End stop for the tilt axis of a robot's wrist, 1,000 a year. The controller keeps the axis within 120° either way; this part acts when it fails.

1. Behind the tilt axis stands a wall, 14 mm thick, its front face 68 mm from the axis. It has a round opening of 58 mm, centred on the wrist's middle line.
2. The moving part is a cylindrical nose, 69 mm across, that ends 66 mm from the tilt axis.
3. Nothing may touch within 120°. Bare metal would meet at 128°.
4. An overrun at full speed and load brings 6 J, from either side.
5. The opening must end up closed against coolant mist.
6. It is fitted by hand tools from the front, with no screws that could work loose, and can be replaced.

One piece can do both jobs: stop the nose and plug the opening. Between first touch and metal there are about 7°, or 0.12 rad, so 6 J needs a mean torque of some 50 N m. That calls for a tough elastomer with real depth, and I choose polyurethane of 92 Shore A.

The head is 68 mm across and covers the opening's edge by 5 mm all round. It rises 7 mm straight and then as a cone to 40 mm across at 15 mm height, so the nose's flank meets the slope just past 120° on either side. The peak force must still be tested.

The shank is 59 mm across for the 58 mm opening and 9 mm long, with a 2 mm lead-in chamfer. Its squeeze holds and seals it. It is pressed in a mould that parts under the head, which keeps flash off the sealing shank.

The model, in CadQuery:

```python
"""Wrist buffer. Polyurethane of 92 Shore A. Its shank is pressed into the wall's opening, and drawn free.
z = 0 is the wall's front face, 68 from the tilt axis, and +Z looks toward that axis."""

import cadquery as cq

ACCESS_D = 58  # the wall's round opening
WRIST_BUFFER = dict(d=68, rim=7, top_d=40, height=15, shank=9, oversize=1, lead=2, edge=1)

size = WRIST_BUFFER
head = (
    cq.Workplane("XZ")
    .polyline([
        (0, 0),
        (size["d"] / 2, 0),
        (size["d"] / 2, size["rim"]),
        (size["top_d"] / 2, size["height"]),
        (0, size["height"]),
    ])
    .close()
    .revolve(360, (0, 0, 0), (0, 1, 0))
    .edges("%CIRCLE and (not <Z)")
    .fillet(size["edge"])
)
buffer = (
    head.faces("<Z")
    .workplane()
    .circle((ACCESS_D + size["oversize"]) / 2)
    .extrude(size["shank"])
    .faces("<Z")
    .edges()
    .chamfer(size["lead"])
)

result = buffer
```
